- Job: keeps stones and fingers out of a wheel's belt drive.
- Datum: the wheel's axis and the outer face of a 10 mm aluminium plate, which can be tapped; heights run outward.
- Large pulley on the axis: 123 mm over its flange, 126 over the belt, up to height 43. From there a 48 mm hub runs on outward.
- Small pulley on the motor's axis, 131 mm away: 46 over the belt, up to height 43. The motor slides 2.5 mm each way along the line between the axes.
- Four 12 mm washers with screws lie on the plate, on a 64 mm circle about the motor's axis, and slide with it.
- The tyre's flank turns at height 52.
- The plate ends 46 mm below the wheel's axis.
- Rain and road dirt. Four a year.

The guard is a cup round both pulleys. Four a year don't pay for a mould, and folded sheet would need a welded rim, so it is sintered in PA12 with 2.5 walls and painted.

Round the axis its inner radius is 66, 3 clear of the belt. At the motor the washers decide, not the pulley: 32 + 6 + 2.5 = 40.5, so the inner radius is 41.5.

The height is squeezed between pulley and tyre. At 47 it leaves 1.5 inside over the pulleys and 5 to the tyre. A 52 mm hole passes the hub.

Two M5 screws hold it. Their posts stand 78 from the axis and 14 to each side, between the belt's two strands, where no width is lost. Their heads lie deep in wells, 7 above the plate.

The guard hangs below the plate's edge, so water runs out there by itself. But behind a plate that ends at 46 the cup is open at the back there: the gap is 66 - 46 = 20 high and over 100 wide, and lets stones and fingers in to the belt. The guard can't shut it with a lip of its own, which wouldn't pass the belt's radius of 63 when the guard goes on. So the plate's designer is asked to draw the plate down to a radius of 62 round the wheel's axis, and from there straight toward the motor, 4 inside the guard's wall, until it meets the present lower edge 47 to the motor's side of the axis. Further on the edge stays as it is, since the motor's washers need the plate there. That leaves a slit of 66 - 62 = 4 for the water, too narrow for a finger. On a plate that still ends at 46 the guard misses its job, and mustn't go into use.

The part in build123d (millimetres):

```python
"""Belt guard. Stands on the drive plate about the axle, with x toward the motor; it drains under the plate's edge."""

import math
from build123d import *

X = Vector(1, 0, 0)
Z = Vector(0, 0, 1)
CLEARANCE = {2: 2.4, 2.5: 2.9, 3: 3.4, 4: 4.5, 5: 5.5, 6: 6.6, 8: 9, 10: 11}
MOTOR_OFFSET = (-126.5, 35)
GUARD_R = (68.5, 44)
GUARD_HEIGHT = 47
GUARD_SCREWS = [(78, -14), (78, 14)]


def facing(origin, way, across=None):
    way = Vector(way).normalized()
    across = Vector(across) if across else X if abs(way.Z) > 0.99 else Z.cross(way)
    return Plane(origin=origin, x_dir=across, z_dir=way)


def rod(at, d, start, end):
    return Solid.make_cylinder(d / 2, end - start, at.offset(start))


def post(x, y, d, z0, z1):
    return rod(facing((x, y, 0), Z), d, z0, z1)


def cut(*tools):
    add(list(tools), mode=Mode.SUBTRACT)


COUNTERBORE = {2.5: 5, 3: 6.2, 4: 7.6, 5: 9.2}


def drilled(at, points, d, depth, bore=None):
    """Holes that go down from the plane; bore: diameter and depth of their counterbores."""
    spots = [at.shift_origin(at.from_local_coords(p)) for p in points]
    return [rod(p, d, -depth, 0).fuse(rod(p, bore[0], -bore[1], 0)) if bore else rod(p, d, -depth, 0) for p in spots]


def two_rounds(a, b, centres):
    s = (a - b) / centres
    c = math.sqrt(1 - s * s)
    p, q, u, v = (a * s, a * c), (centres + b * s, b * c), (centres + b * s, -b * c), (a * s, -a * c)
    return Face(Wire([Edge.make_line(q, p), Edge.make_three_point_arc(p, (-a, 0), v), Edge.make_line(v, u), Edge.make_three_point_arc(u, (centres + b, 0), q)]))


centres, wall = math.hypot(*MOTOR_OFFSET), 2.5
with BuildPart() as guard:
    with BuildSketch():
        add(two_rounds(*GUARD_R, centres))
    extrude(amount=GUARD_HEIGHT)
    fillet(guard.edges().group_by(Axis.Z)[-1], 3)
    with BuildSketch():
        add(two_rounds(*(r - wall for r in GUARD_R), centres))
        with Locations(GUARD_SCREWS):
            Circle(7, mode=Mode.SUBTRACT)
    extrude(amount=GUARD_HEIGHT - wall, mode=Mode.SUBTRACT)
    cut(post(0, 0, 52, 0, GUARD_HEIGHT), *drilled(Plane.XY.offset(GUARD_HEIGHT), GUARD_SCREWS, CLEARANCE[5], GUARD_HEIGHT, (COUNTERBORE[5], GUARD_HEIGHT - 7)))

result = guard.part
```
